- Job: upright wall between a cytometer's bottle bay and its pumps; it also helps to carry the optics deck. 500 a year.
- Frame: x rearward, y left, z up from the bench, in mm. Front face at x = -30.
- Floor at z = 24.5, deck's underside at 261.5; both have screw holes at x = -21, y = -40, 100, 240.
- Five hose couplings (12 mm thread) at y = 166, 88, 44, 0, -22 and four sensor sockets (8 mm) at y = 228, 146, 66, 22, all at z = 238.
- A pump plate, y -25 to 182, z 55 to 212, must pass straight through. A removable panel closes the way, with M3 screws at y = -10 and 210, z = 46.5 and 220.5.
- Behind it, a bubble sensor (M3 at y = -44, z = 232 and 248) and a reservoir clip (M3 at y = -44, z = 130).
- A door magnet, 8 mm across, lands at x = -20, y = 267, z = 200.
- Load: 15 kg from above. Splashes of buffer.
- Room: y -80 to 270; at the floor, 17 mm behind the front face.

The wall is mostly holes and must meet floor, deck and a door magnet, so one sheet of 1.5 mm galvanised steel, laser-cut and bent, does it without tools.

Flanges of 15 mm turn rearward at floor and deck. They stay inside the 17 mm of room and take clinch nuts at the three screw places. A third flange on the left has its outer face at y = 267; being steel, it is the magnet's keeper.

The opening is 253 x 161 mm. That leaves the pump plate 2 mm above, below and on the right, and 44 mm on the left for hands and hoses. Four clinch nuts around it hold the panel, so nobody has to reach behind.

Beside the opening stand strips of 27 and 38 mm. Less one screw hole they have about 92 mm², so 15 kg (147 N) gives 1.6 MPa even if this wall bears it alone. Strips this thin buckle before they yield, but the 27 mm one by itself, taken as hinged at floor and deck, bears about 270 N.

CAD program (build123d, mm):

```python
"""Fluid bulkhead."""

from build123d import *

SHEET, BEND, FLANGE, FLANGE_HOLE = 1.5, 1.5, 15, 9
BASE_Z, SHELF_Z = 23, 261.5
FLOOR_Z = BASE_Z + SHEET
FLUID_X, FLUID_Y, FLUID_SCREWS_Y = -30, (-54, 267), (-40, 100, 240)
M3_CLEAR = 3.4
CLINCH_HOLE = {3: 4.2, 4: 5.4}
HATCH_WINDOW, HATCH_SCREWS = ((-27, 226), (53, 214)), ((-10, 210), (46.5, 220.5))  # y, z; the pump plate passes whole
COUPLING_HOLE = 12.3
COUPLING_Z, COUPLING_Y, SOCKET_Y, DRAIN_Y = 238, (166, 88, 44, 0), (228, 146, 66, 22), -22  # four hose couplings, four sensor sockets, and the fifth coupling, which drains leaks
TANK_AT = (-44, 130)
BUBBLE_AT = (-44, 240)
UNIT_SCREW_PITCH = 16
UP = (0, 0, 1)
DOWN = (0, 0, -1)
AFT = (1, 0, 0)
TO_RIGHT = (0, -1, 0)
CUT = Mode.SUBTRACT


def rectangle(x, y, radius=0):
    return [(x[0], y[0], radius), (x[1], y[0], radius), (x[1], y[1], radius), (x[0], y[1], radius)]


def span(size, middle=0):
    return (middle - size / 2, middle + size / 2)


def level(points, z):
    return [(x, y, z) for x, y in points]


def upright(points, x):
    return [(x, y, z) for y, z in points]


def outline(corners, plane=Plane.XY):
    """A sketch through corners (x, y) or (x, y, radius)."""
    with BuildSketch(plane) as sketch:
        Polygon(*[c[:2] for c in corners], align=None)
        for x, y, radius in (c for c in corners if len(c) > 2 and c[2]):
            fillet(sketch.vertices().sort_by_distance((x, y))[0], radius)
    return sketch.sketch


def prism(corners, heights, mode=Mode.ADD, plane=Plane.XY):
    extrude(outline(corners, plane.offset(heights[0])), heights[1] - heights[0], dir=plane.z_dir, mode=mode)


def block(x, y, z, mode=Mode.ADD, radius=0):
    prism(rectangle(x, y, radius), z, mode)


def aim(points, way):
    return [Location(Plane(point, z_dir=way)) for point in points]


def rods(points, way, d, length, mode=Mode.ADD, end_d=None):
    """Cylinders, or cones that end at end_d, from each point along way."""
    with Locations(*aim(points, way)):
        if end_d is None:
            Cylinder(d / 2, length, align=(Align.CENTER, Align.CENTER, Align.MIN), mode=mode)
        else:
            Cone(d / 2, end_d / 2, length, align=(Align.CENTER, Align.CENTER, Align.MIN), mode=mode)


def holes(points, way, d, depth, end_d=None):
    rods(points, way, d, depth, CUT, end_d)


def flange(start, end, inward, way, height=FLANGE, thick=SHEET):
    """A square bend whose outside corner runs from start to end. The web lies inward of it; the leg stands along way."""
    plane = Plane(start, x_dir=inward, z_dir=Vector(inward).cross(Vector(way)))
    root = 2 * thick + 1
    section = [(0, 0, 2 * thick), (root, 0), (root, thick), (thick, thick, thick), (thick, height), (0, height)]
    prism(section, sorted((0, (Vector(end) - Vector(start)).dot(plane.z_dir))), plane=plane)


FLUID_HOLES = [(FLUID_X + FLANGE_HOLE, y) for y in FLUID_SCREWS_Y]
HATCH_HOLES = [(y, z) for y in HATCH_SCREWS[0] for z in HATCH_SCREWS[1]]
BUBBLE_HOLES = [(BUBBLE_AT[0], z) for z in span(UNIT_SCREW_PITCH, BUBBLE_AT[1])]
BEND_OUT = BEND + SHEET


def bulkhead(x, y, screws):
    """An upright sheet across the instrument, flanged to the rear at the base and at the shelf."""
    block((x, x + SHEET), y, (FLOOR_Z + BEND_OUT, SHELF_Z - BEND_OUT))
    for z, way in ((FLOOR_Z, UP), (SHELF_Z, DOWN)):
        flange((x, y[0], z), (x, y[1] - 2, z), way, AFT)
        holes(level(screws, z), way, CLINCH_HOLE[3], SHEET)


with BuildPart() as wall:
    bulkhead(FLUID_X, (FLUID_Y[0], FLUID_Y[1] - BEND_OUT), FLUID_HOLES)
    flange((FLUID_X, FLUID_Y[1], FLOOR_Z + BEND_OUT + 2), (FLUID_X, FLUID_Y[1], SHELF_Z - BEND_OUT - 2), TO_RIGHT, AFT)
    holes([(FLUID_X, y, COUPLING_Z) for y in (*COUPLING_Y, DRAIN_Y)], AFT, COUPLING_HOLE, SHEET)
    holes([(FLUID_X, y, COUPLING_Z) for y in SOCKET_Y], AFT, 8.3, SHEET)
    prism(rectangle(*HATCH_WINDOW, 5), (FLUID_X, FLUID_X + SHEET), CUT, Plane.YZ)
    holes(upright(HATCH_HOLES, FLUID_X), AFT, CLINCH_HOLE[3], SHEET)
    holes(upright([*BUBBLE_HOLES, TANK_AT], FLUID_X), AFT, M3_CLEAR, SHEET)

result = wall.part
```
